Top plate of a small six-legged robot; the legs and electronics hang from it. Datum: centre of its underside, x right, y rearward.
- Six servo horns, 21 mm discs, at (±57.2, ±127) and (±63.5, 0). Each has two tapping-screw holes, 8 mm either side of its centre in x. Its centre screw, with a 5 mm head, is driven from above.
- Circuit boards on 5 mm round spacers: two of 48 x 42 mm at y = 13 and 56.5, one of 48 x 66 mm at y = 112. Screw holes lie 3.5 mm in from the board edges.
- Battery strap: M3 screws at (0, -107.25) and (0, -16.75). Foam pads, 8 x 56 mm, at (±20.5, -62).
- Lifted legs pass this level from 95 mm off the centreline.
- Each hip pushes up with as much as 10 N.
- The top stays flat and clear for 0.2 kg of sensors. Every gram counts.
- 300 a year, used indoors.

Everything mounts from below and the top must stay clear, so all blind features open downward and the deck is routed in one set-up, underside up, from 6 mm PVC. Only the six 5.2 mm screwdriver holes go through.

A spine 51 mm wide covers the 48 mm boards, and six ears 27 mm wide reach out to the horns. The longest ear carries 10 N at 26 mm from its root: 260 N mm over 162 mm³ is 1.6 MPa, very little for PVC. Gussets of 12 mm lead into the spine.

That leaves stiffness to spare, so three pockets 4 mm deep take out about 50 g. They stop short of the pads, spacers and strap screws, which need full thickness. Pilot holes 1.7 mm wide and 5 mm deep take tapping screws; the strap, which is undone often, gets holes for threaded inserts. Spacers stand in seats 0.5 mm deep, which locate them while the boards go on.

The part in FreeCAD (millimetres):

```python
"""Upper deck."""

import math
import FreeCAD as App
import Part
from FreeCAD import Vector

SHEET = 6
INSIDE_R = 3.5  # inside corners of the outlines
LEAD_IN = 0.3  # chamfer at the mouth of insert holes
PILOT, PILOT_DEPTH, INSERT_HOLE, INSERT_DEPTH = 1.7, 5, 4, 4.6  # for 2.2 mm tapping screws and knurled M3 inserts
DISC_SCREWS = 16
HIP_END, HIP_MID, HIP_PITCH = 57.2, 63.5, 127
EAR, EAR_CHAMFER, EAR_R, GUSSET = 13.5, 7, 6, 12  # half width of an ear, which also reaches so far past its hip
SPINE, END_TAB, END_TAB_Y, ACCESS_HOLE = 25.5, 32, 146, 5.2
POCKET_DEPTH, POCKET_R = 4, 8
UPPER_POCKETS = [(72, -140, -114), (32, -99, -25), (32, -10, 140)]
BOARD_INSET = 3.5
SPACER_SEAT = (5.1, 0.5)
SERVO_BOARD, SERVO_BOARD_YS = (48, 42), (13, 56.5)
CONTROLLER, CONTROLLER_Y = (48, 66), 112
PACK, PACK_Y = (51, 72.5, 14.5), -62  # five AA cells side by side; with the thumb screw backed off, it slides out ahead of a middle leg
STRAP_T = 1
STRAP_FOOT = 12
STRAP_ROOM = 0.5
STRAP_EDGE = 4.5

HIPS = [(i * hip, y) for hip, y in ((HIP_END, -HIP_PITCH), (HIP_MID, 0), (HIP_END, HIP_PITCH)) for i in (-1, 1)]


def board_holes(size):
    return [(i * (size[0] / 2 - BOARD_INSET), j * (size[1] / 2 - BOARD_INSET)) for i in (-1, 1) for j in (-1, 1)]


BOARD_SCREWS = [(x, y0 + y) for size, y0 in [*((SERVO_BOARD, y) for y in SERVO_BOARD_YS), (CONTROLLER, CONTROLLER_Y)] for x, y in board_holes(size)]
HORN_SCREWS = [(x + i * DISC_SCREWS / 2, y) for x, y in HIPS for i in (-1, 1)]
STRAP_REACH = PACK[1] / 2 + STRAP_ROOM + STRAP_T + STRAP_FOOT
STRAP_HOLES = [(0, j * (STRAP_REACH - STRAP_EDGE)) for j in (-1, 1)]
UPPER_PILOTS = HORN_SCREWS + BOARD_SCREWS
UPPER_INSERTS = [(x, PACK_Y + y) for x, y in STRAP_HOLES]


def outline(corners):
    """A face through corners (x, y, radius)."""
    points = [Vector(x, y, 0) for x, y, radius in corners]
    arcs = []
    for i, (x, y, radius) in enumerate(corners):
        corner = points[i]
        back = (points[i - 1] - corner).normalize()
        ahead = (points[(i + 1) % len(points)] - corner).normalize()
        half_angle = back.getAngle(ahead) / 2
        reach = radius / math.tan(half_angle)
        middle = corner + (back + ahead).normalize() * (radius / math.sin(half_angle) - radius)
        arcs.append((corner + back * reach, middle, corner + ahead * reach))
    edges = []
    for i, arc in enumerate(arcs):
        edges.append(Part.LineSegment(arcs[i - 1][2], arc[0]).toShape())
        edges.append(Part.Arc(*arc).toShape())
    return Part.Face(Part.Wire(edges))


def both_sides(half):
    return outline(half + [(-x, y, radius) for x, y, radius in reversed(half)])


def ear(hip, y):
    tip = hip + EAR
    return [(tip - EAR_CHAMFER, y - EAR, EAR_R), (tip, y - EAR + EAR_CHAMFER, EAR_R), (tip, y + EAR - EAR_CHAMFER, EAR_R), (tip - EAR_CHAMFER, y + EAR, EAR_R)]


def waist(half_width, front, rear):
    """The side of a deck between two ears, with a gusset at each."""
    front, rear = front + EAR, rear - EAR
    return [(half_width + GUSSET, front, INSIDE_R), (half_width, front + GUSSET, INSIDE_R), (half_width, rear - GUSSET, INSIDE_R), (half_width + GUSSET, rear, INSIDE_R)]


def end_tab(half_width, y):
    """From the back of the last ear to the end of the deck."""
    return [(half_width + y - HIP_PITCH - EAR, HIP_PITCH + EAR, INSIDE_R), (half_width, y, INSIDE_R)]


def pockets(sizes):
    return [both_sides([(width / 2, start, POCKET_R), (width / 2, end, POCKET_R)]) for width, start, end in sizes]


def cylinders(radius, height, places):
    return [Part.makeCylinder(radius, height, Vector(x, y, 0)) for x, y in places]


rear = end_tab(END_TAB, END_TAB_Y)
front = [(x, -y, radius) for x, y, radius in reversed(rear)]
side = [*front, *ear(HIP_END, -HIP_PITCH), *waist(SPINE, -HIP_PITCH, 0), *ear(HIP_MID, 0), *waist(SPINE, 0, HIP_PITCH), *ear(HIP_END, HIP_PITCH), *rear]
deck = both_sides(side).extrude(Vector(0, 0, SHEET))
deck = deck.cut([pocket.extrude(Vector(0, 0, POCKET_DEPTH)) for pocket in pockets(UPPER_POCKETS)])
deck = deck.cut(cylinders(ACCESS_HOLE / 2, SHEET, HIPS))
# for horns and boards, from below
deck = deck.cut(cylinders(PILOT / 2, PILOT_DEPTH, UPPER_PILOTS))
# seats of the spacers
deck = deck.cut(cylinders(SPACER_SEAT[0] / 2, SPACER_SEAT[1], BOARD_SCREWS))
# for the pack's strap
deck = deck.cut(cylinders(INSERT_HOLE / 2, INSERT_DEPTH, UPPER_INSERTS))
deck = deck.cut([Part.makeCone(INSERT_HOLE / 2 + LEAD_IN, INSERT_HOLE / 2, LEAD_IN, Vector(x, y, 0)) for x, y in UPPER_INSERTS])

result = deck
Part.show(result)
```
